Two sloping legs carry a 5 kg drone. In a hard landing their sockets try to tip outward under the cargo box, and this part ties them together.
- Datum: the aircraft's middle. The tie's axis is level, 15 below the box's floor.
- Each socket offers a blind bore of 16.4, with its mouth 86 from the middle, 18 deep.
- Each leg gets 490 N upward, 26.5 outside the screws that hold its socket to the floor.
- The sockets are nylon and may be bonded. They are slid on from both ends before the whole is screwed up.
- Wet grass and rain. Mass and price both count.
- One for each aircraft, 50 a year.

The tipping moment is 490 × 26.5 = 13 N m. Held 15 below the floor, that is a pull of about 870 N if this part takes it all. A straight tube is the lightest way to take it and needs only a saw.

I use phenolic laminate tube, 16 across with a 1 mm wall: cheap and light, and its sawn ends are shut off from the wet inside the bores. Its section is 47 mm², so the pull gives 18 MPa.

At 207 long it stops 0.5 short of the bottom of each bore. The bond then has π × 16 × 17.5 = 880 mm² at each end and sees about 1 MPa. So there are no cross holes, which would weaken the thin wall just where the pull enters. The 0.4 between tube and bore is room for the adhesive.

The 0.5 at each end is room for the saw. A tube of 208 would fill both bores, and the sockets' 3.4 holes give their M3 screws only 0.2 each way, so one sawn more than 0.4 too long would keep the screws from going in. At 207 the tube may come out 1 too long and still push neither socket outward. But it doesn't space them: pushed home on it, they stand 1 too close together for their screws. So they are drawn out to the floor's holes and screwed up while the adhesive is wet.

The part in build123d (millimetres):

```python
"""Cross tube, along x from its end at x = 0; the aircraft's middle is at x = CROSS_L / 2."""

from build123d import *

SKID_D = 16
TUBE_WALL = 1
CROSS_L = 207  # 0.5 short of the bottom of each socket's bore, for the saw
ON = (Align.CENTER, Align.CENTER, Align.MIN)


def tube(d, wall, length, holes):
    """holes: (x, turn from +y about the tube, diameter, through both walls)."""
    with BuildPart() as part:
        with BuildSketch(Plane.YZ):
            Circle(d / 2)
            Circle(d / 2 - wall, mode=Mode.SUBTRACT)
        extrude(amount=length)
        for x, turn, hole, through in holes:
            with Locations(Location((x, 0, 0), (turn - 90, 0, 0))):
                Cylinder(hole / 2, 2 * d, align=Align.CENTER if through else ON, mode=Mode.SUBTRACT)
    return part.part


CROSS_TUBE = (SKID_D, TUBE_WALL, CROSS_L, [])

result = tube(*CROSS_TUBE)
```
